- Holds the motor of a small air pump down in a controller's case, without passing its hum to the case.
- Datum: the motor's axis, which lies level.
- The motor wears a foam sleeve, 30 mm outside and 22 mm long. Below the axis the sleeve lies in a cradle with a 29 mm seat, on two ribs 7 mm to each side of the sleeve's middle.
- Two bosses, 6.4 mm across, stand 20 mm to each side, their tops level with the axis. They take 2.9 mm tapping screws with 5.5 mm heads.
- A circuit board passes 19.3 mm above the axis.
- The pump weighs 80 g, centred 11 mm beyond the sleeve's middle along the axis. Parcel shocks of 50 g make that 39 N, at worst straight up.
- Indoors, warm from the motor. 20,000 a year.

The clamp completes the cradle's circle. It is a half round with the same 29 mm seat, so the 30 mm sleeve is squeezed evenly and only foam touches the motor.

The arch is 2.4 mm thick, and its crown reaches 16.9 mm above the axis, 2.4 mm below the board. It is 10 mm wide, under half the sleeve's length.

Two flat ears, also 2.4 mm thick, rest on the bosses and make the clamp 48 mm long. Their 3.3 mm holes are 40 mm apart, which leaves 0.5 mm between each screw head and the arch. In the worst shock the pump tips about the cradle's rear rib: 39 x 18 / 7 = 100 N on the clamp, or 50 N a screw.

ABS bears that: the ears bend at about 17 MPa. It is injection moulded, parted under the ears; arch and holes open along the pull, so no slides are needed.

CAD program (CadQuery, mm):

```python
"""Pump clamp. A half round on two ears, about the motor's axis."""

import cadquery as cq

WALL = 2.4
FINE_DRAFT = 0.5
CLEAR_D = 3.3
SEAT_D = 29
CLAMP_W = 10
CLAMP_L = 48
CLAMP_SPAN = 40


def post(d, z0, z1):
    """A drafted boss or core pin from z0 to its free end, d across, at z1."""
    return cq.Workplane("XY", origin=(0, 0, z1)).circle(d / 2).extrude(z0 - z1, taper=-FINE_DRAFT)


outline = cq.Sketch().rect(CLAMP_W, CLAMP_L).vertices().fillet(3)
envelope = cq.Workplane("XY").placeSketch(outline).extrude(SEAT_D, taper=1)

clamp = (
    cq.Workplane("YZ")
    .circle(SEAT_D / 2 + WALL)
    .extrude(CLAMP_W / 2, both=True)
    .union(cq.Workplane("XY").box(CLAMP_W, CLAMP_L, WALL, centered=(True, True, False)))
    .cut(cq.Workplane("YZ").circle(SEAT_D / 2).extrude(CLAMP_W, both=True))
    .intersect(envelope)
)
for y in (-CLAMP_SPAN / 2, CLAMP_SPAN / 2):
    clamp = clamp.cut(post(CLEAR_D, WALL, 0).translate((0, y, 0)))

result = clamp
```
